This housing is also the leg that carries a vehicle's steered drive wheel. Datum: the wheel axis, u up, z from the face beside the wheel; mm.

- Wheel shaft, u 0: bearing cup 85 × 16, back at z 10; seal 62 × 7.
- Layshaft, u 102: bearing 42 × 12, z 14 to 26; its second bearing is pressed on in place.
- Motor on z 0, u 189.75: pilot 80, M8 on a 92 square, seal 52 × 7.
- Gears on these axes, 178.4, 153.6 and 27.9 across, z 28 to 77.
- Cover on z 77: 2.4 O-ring at radius 95.5, twelve M6 at radius 103, round u 0 to 120; two 6 mm dowels.
- Steering gear on u 280: M10 at z 16 and 61, 70 apart; 8 mm dowels at z 38.5, 36 apart.

Wheel load 8.8 kN, 46 outside z 0. Steering torque 250 N m. Floor 125 below the axis; keep 10 clear. Oil-filled. 40 yearly.

Forty a year do not repay a casting pattern, so the case is milled to 77 mm from thicker 6061-T6 plate, from both sides. The bearing seats are bored in one set-up, because their spacing sets the gear mesh.

The foot is rounded at 110 radius, which leaves 15 mm to the floor. The gear pocket, 92 radius, clears the largest gear by 2.8 mm and leaves 18 mm side walls, wide enough for O-ring and screws. A 26 mm floor takes both bearings, with the seals on its other side.

The outline narrows to 124 at the top joint. About its near edge the wheel gives 8.8 kN × 46 mm = 405 N m, or some 3.3 kN on each far screw. Steering puts 250 / 0.036 = 6.9 kN on each dowel, so their holes are reamed H7 to a position of 0.02.

A 24 mm hole behind the layshaft lets an anvil back it while its second bearing is pressed on. A counterbore takes the cap that then closes the hole.

CAD program (FreeCAD, mm):

```python
"""Gear case."""

import math
import FreeCAD as App
import Part
from FreeCAD import Vector

FAST_M = 1.5
PINION_N = 16
LAY_GEAR_N = 101
SLOW_M = 2
LAY_PINION_N = 14
OUTPUT_N = 88
LAY_UP = SLOW_M * (LAY_PINION_N + OUTPUT_N) / 2
MOTOR_UP = LAY_UP + FAST_M * (PINION_N + LAY_GEAR_N) / 2
CASE_X = 46
CASE_T = 77
CASE_WALL = 26
FLOOR_X = CASE_X + CASE_WALL
CASE_R, POCKET_R, POCKET_UP, CASE_SHOULDER, CASE_UP, CASE_TOP_W = 110, 92, 120, 150, 280, 124
RING_R = 95.5
GROOVE_W = 3
GROOVE_DEEP = 1.9
SCREW_R = 103
INNER_TAPER = (45, 85, 20.75, 16, 19, 9.4, 19, 14.931, 13.06, -129.426, 143.826)  # 30209: bore, outside, width, widths of cup and cone, and its rollers as its maker gives them
LAY_BEARING = (20, 42, 12)  # 6004
WHEEL_SEAL, MOTOR_SEAL = (42, 62, 7), (35, 52, 7)  # DIN 3760; the inner cone passes clear over the one's track, the motor pinion clear through the other's lip
SEAL_SHOULDER = 40
ANVIL_HOLE, SEALING_CAP = 24, (28, 7)  # an anvil backs the layshaft while its second bearing is pressed on; a rubber-cased cap then shuts the hole
INNER_CUP_X = 56
MOTOR_PILOT = 80
MOTOR_HOLES = 92
LEG_BOLTS = [(CASE_X + x, y) for x in (16, 61) for y in (-35, 35)]
LEG_DOWELS = [(CASE_X + CASE_T / 2, y) for y in (-18, 18)]
PULLER_ROOM = 3
PITCH = {3: 0.5, 4: 0.7, 5: 0.8, 6: 1, 8: 1.25, 10: 1.5, 12: 1.75, 14: 2, 16: 2, 20: 2.5}
LEAD_IN = 0.5
CUP_FIT = 0.05
X = Vector(1, 0, 0)
Z = Vector(0, 0, 1)
SIDES = (-1, 1)


def polar(radius, degrees):
    return radius * math.cos(math.radians(degrees)), radius * math.sin(math.radians(degrees))


def square(side):
    return [(u * side / 2, v * side / 2) for u in SIDES for v in SIDES]


def tapped_hole(d, depth, place, way):
    """Cutters of a blind tapped hole, from place along way, with the drill's run-out."""
    core, floor = round(d - PITCH[d], 1) / 2, depth + 3 * PITCH[d]
    return [Part.makeCylinder(d / 2, depth, place, way), Part.makeCylinder(core, floor, place, way)]


def seat(d, depth, place, way):
    """Cutters of a bored seat, from place along way, with its lead-in."""
    return [Part.makeCylinder(d / 2, depth, place, way), Part.makeCone(d / 2 + LEAD_IN, d / 2, LEAD_IN, place, way)]


COVER_SCREWS = [(up + u, v) for up, first in ((POCKET_UP, -90), (0, 90)) for u, v in (polar(SCREW_R, first + 45 * k) for k in range(5))] + [(POCKET_UP / 2, s * SCREW_R) for s in SIDES]
COVER_DOWELS = [(POCKET_UP / 4, SCREW_R), (POCKET_UP * 3 / 4, -SCREW_R)]


def oval(radius, z, height):
    a, b = Vector(0, -radius, z), Vector(POCKET_UP, -radius, z)
    c, d = Vector(POCKET_UP, radius, z), Vector(0, radius, z)
    plan = Part.Wire([
        Part.LineSegment(a, b).toShape(),
        Part.Arc(b, Vector(POCKET_UP + radius, 0, z), c).toShape(),
        Part.LineSegment(c, d).toShape(),
        Part.Arc(d, Vector(-radius, 0, z), a).toShape(),
    ])
    return Part.Face(plan).extrude(Z * height)


def upright_edges(shape, x):
    return [e for e in shape.Edges if e.BoundBox.ZLength > CASE_T / 2 and abs(e.CenterOfMass.x - x) < 0.01]


def case_blank():
    corners = [Vector(x, y, 0) for x, y in (
        (0, -CASE_R), (CASE_SHOULDER, -CASE_R), (CASE_UP, -CASE_TOP_W / 2),
        (CASE_UP, CASE_TOP_W / 2), (CASE_SHOULDER, CASE_R), (0, CASE_R))]
    round_end = Part.Arc(corners[-1], Vector(-CASE_R, 0, 0), corners[0]).toShape()
    plan = Part.Wire(Part.makePolygon(corners).Edges + [round_end])
    blank = Part.Face(plan).extrude(Z * CASE_T)
    blank = blank.makeFillet(60, upright_edges(blank, CASE_SHOULDER))
    return blank.makeFillet(6, upright_edges(blank, CASE_UP))


CASE_SEATS = [(0, INNER_TAPER[1] - CUP_FIT, FLOOR_X - INNER_CUP_X), (LAY_UP, LAY_BEARING[1], LAY_BEARING[2])]  # height, diameter, depth
RELIEF, PILOT_DEEP = 8, 4

case = case_blank()
cutters = [oval(POCKET_R, CASE_WALL, CASE_T)]

# O-ring groove
groove_z = CASE_T - GROOVE_DEEP
cutters.append(oval(RING_R + GROOVE_W / 2, groove_z, GROOVE_DEEP).cut(oval(RING_R - GROOVE_W / 2, groove_z, GROOVE_DEEP)))

for up, d, depth in CASE_SEATS:
    cutters += seat(d, depth, Vector(up, 0, CASE_WALL), -Z)
cutters.append(Part.makeCylinder((INNER_TAPER[1] - RELIEF) / 2, PULLER_ROOM, Vector(0, 0, INNER_CUP_X - CASE_X), -Z))  # DIN 5418 shoulder of the 30209: room for its cage and a puller's claws
cutters.append(Part.makeCylinder((LAY_BEARING[1] - RELIEF) / 2, LAY_BEARING[2] + 2, Vector(LAY_UP, 0, CASE_WALL), -Z))
for up, z, d, depth in ((0, 0, WHEEL_SEAL[1], CASE_WALL), (LAY_UP, 0, *SEALING_CAP), (MOTOR_UP, 0, MOTOR_PILOT, PILOT_DEEP), (MOTOR_UP, PILOT_DEEP, *MOTOR_SEAL[1:])):
    cutters += seat(d, depth, Vector(up, 0, z), Z)
cutters.append(Part.makeCylinder(SEAL_SHOULDER / 2, CASE_T + 2, Vector(MOTOR_UP, 0, -1)))
cutters.append(Part.makeCylinder(ANVIL_HOLE / 2, CASE_T + 2, Vector(LAY_UP, 0, -1)))
for u, v in square(MOTOR_HOLES):
    cutters += tapped_hole(8, 16, Vector(MOTOR_UP + u, v, 0), Z)
for u, v in COVER_SCREWS:
    cutters += tapped_hole(6, 14, Vector(u, v, CASE_T), -Z)
for u, v in COVER_DOWELS:
    cutters.append(Part.makeCylinder(6 / 2, 11, Vector(u, v, CASE_T), -Z))
for x, y in LEG_BOLTS:
    cutters += tapped_hole(10, 22, Vector(CASE_UP, y, x - CASE_X), -X)
for x, y in LEG_DOWELS:
    cutters.append(Part.makeCylinder(8 / 2, 16, Vector(CASE_UP, y, x - CASE_X), -X))

for cutter in cutters:
    case = case.cut(cutter)

result = case.removeSplitter()
Part.show(result)
```
